Two small electric actuators lie flat above a cleaning machine's base and pull lifting ropes. Each needs something to stand its rear eye on.

- The base is 3 mm steel sheet with an M6 thread under it at each place.
- The eye's hole is upright, 6.4 mm, and the eye is 20 mm thick. Its underside must be 30 mm above the base.
- Pull: 500 N, level, through the middle of the eye, which is 40 mm above the base.
- The neighbouring actuator's post stands 63 mm away.
- The actuator's own body starts 14 mm from the middle of the eye's hole and hangs 12 mm below the eye's underside.
- Occasional damp; 3,000 a year.

The pull tries to tip the post: 500 N x 40 mm = 20 N m. A bent bracket could carry that, but a turned post with one long M6 screw through eye, post and base needs no other fastening. I use 6061-T6 bar, which turns quickly and does not rust.

The foot is 40 mm across and 10 mm thick. With its chamfered edge 19.5 mm from the screw, 1,030 N of screw tension just stops it tipping over. To keep the whole foot pressed on the base, the pull's moment may shift the load by only a quarter of that radius, about 5 mm: 20,000 / 5 = 4,000 N. A stainless M6 tightened to 7 N m gives about 7 / (0.2 x 0.006) = 5,800 N, so the foot stays flat, but only if the screw is tightened to that torque. The wide foot also spreads the load over the thin sheet and still leaves 23 mm to the next post.

Above the foot the post narrows to 24 mm, enough to seat the eye and still 2 mm clear of the actuator's body, which passes 8 mm above the foot. Stress there is low: 500 x 30 / 1,350 mm³ = 11 MPa. The bore is 6.6 mm, free for the screw, and the height is the 30 mm asked for. The outer edges at its two ends are chamfered by 0.5 mm.

CAD program (FreeCAD, mm):

```python
"""Actuator post."""

import FreeCAD as App
import Part
from FreeCAD import Vector

BASE_Z = 174
ACTUATOR_Z = 214


def turned(profile):
    """A piece of revolution about z, from (diameter, z) corners."""
    points = [Vector(d / 2, 0, z) for d, z in profile]
    face = Part.Face(Part.makePolygon(points + points[:1]))
    return face.revolve(Vector(0, 0, 0), Vector(0, 0, 1), 360)


POST_FOOT, POST_D, POST_H, POST_BORE = (40, 10), 24, ACTUATOR_Z - 10 - BASE_Z, 6.6

d, t = POST_FOOT

result = turned([(POST_BORE, 0), (d - 1, 0), (d, 0.5), (d, t), (POST_D, t), (POST_D, POST_H - 0.5), (POST_D - 1, POST_H), (POST_BORE, POST_H)])
Part.show(result)
```
